A toy robot's front wheel is driven through a row of three identical gears along its arm. They bridge distance only and change no ratio. Needed: 600,000 a year.

- Teeth: module 0.5, 20°.
- Each gear runs free on a fixed 2 mm steel pin, between faces 3.4 mm apart.
- The row starts at a 10-tooth pinion, shifted +0.4 module and 3.5 mm wide, whose axis is 11.35 mm from the first pin.
- The three pins stand 17.2 mm apart.
- The row ends at a 34-tooth gear without shift, 3 mm wide, 17.15 mm from the last pin.
- These distances include 0.1 mm of extra clearance.
- The 34-tooth gear carries 60 mN m when the motor stalls, and 0.16 N m when a child leans on the toy and pushes it. It normally runs at up to 184 rpm.
- The gears are greased for life, and dust may get in.

The distances decide the teeth. With the pinion's +0.4 shift balanced by −0.4 here, 11.25 mm is half of 10 + 35 teeth at module 0.5, so each idler has 35. Two such gears then mesh at 17.1 mm, which with the clearance is the given 17.2 mm.

A push by hand puts 160 / 8.5 = 19 N on the teeth. An idler is pushed by one neighbour and resisted by the next, so its pin can see twice that, 38 N. Over 2 × 2.6 mm of bore between the lead-ins this is 7.3 MPa, which moulded acetal bears for short spells on a steel pin without a bush.

The gear is 3 mm wide, to match the last gear, and has 0.4 mm of end play. The bore is 2.12 mm, with lead-ins for quick assembly. Each side is cored 0.6 mm deep, leaving a 1.8 mm web, so that thick plastic does not sink and pull the teeth out of round. Both sides are alike, so it cannot be fitted the wrong way up.

The model, in CadQuery:

```python
"""Forearm idler."""

import math
import cadquery as cq

MODULE = 0.5
SHIFT = 0.4
BACKLASH = 0.05
FOREARM_Z = 35
IDLER_W = 3
PIN_RUN = 2.12


def polar(at, length, angle):
    return at[0] + length * math.cos(math.radians(angle)), at[1] + length * math.sin(math.radians(angle))


def turned(points):
    """A profile of (radius, z), revolved about Z."""
    return cq.Workplane("XZ").polyline(points).close().revolve(360, (0, 0), (0, 1))


def toothed(teeth, shift):
    """The outline of an involute spur gear of 20 degrees with a tooth on X; small pinions have short tips, and their wheels long ones."""
    pressure, pitch = math.radians(20), MODULE * teeth / 2
    base = pitch * math.cos(pressure)
    root = pitch - MODULE * (1.25 - shift)
    tip = pitch + MODULE * (shift + (0.85 if teeth < 12 else 1.15 if shift < 0 else 1))
    thick = (MODULE * (math.pi / 2 + 2 * shift * math.tan(pressure)) - BACKLASH) / (2 * pitch)

    def involute(angle):
        return math.tan(angle) - angle

    def half(r):
        return math.degrees(thick + involute(pressure) - involute(math.acos(min(base / r, 1))))

    def at(r, way, k):
        return polar((0, 0), r, 360 * k / teeth + way * half(r))

    start = max(base, root)
    middle = (start + tip) / 2
    outline = cq.Workplane("XY").moveTo(*at(root, -1, 0))
    for k in range(teeth):
        if k > 0:
            outline = outline.lineTo(*at(root, -1, k))
        if start > root:
            outline = outline.lineTo(*at(start, -1, k))
        outline = (
            outline.threePointArc(at(middle, -1, k), at(tip, -1, k))
            .lineTo(*at(tip, 1, k))
            .threePointArc(at(middle, 1, k), at(start, 1, k))
        )
        if start > root:
            outline = outline.lineTo(*at(root, 1, k))
    return outline.close()


def bore(d, z0, z1):
    """A straight hole with a lead-in at both ends."""
    r, lead = d / 2, 0.2
    return turned([(0, z0), (r + lead, z0), (r, z0 + lead), (r, z1 - lead), (r + lead, z1), (0, z1)])


def dish(teeth, z, way):
    """The ring that is cored out of a wheel's side between hub and rim."""
    rim = MODULE * teeth / 2 - 2.1
    return turned([(3.2, z), (rim, z), (rim - 0.2, z - way * 0.6), (3.4, z - way * 0.6)])


teeth = FOREARM_Z

result = (
    toothed(teeth, -SHIFT)
    .extrude(IDLER_W)
    .cut(dish(teeth, IDLER_W, 1))
    .cut(dish(teeth, 0, -1))
    .cut(bore(PIN_RUN, 0, IDLER_W))
)
```
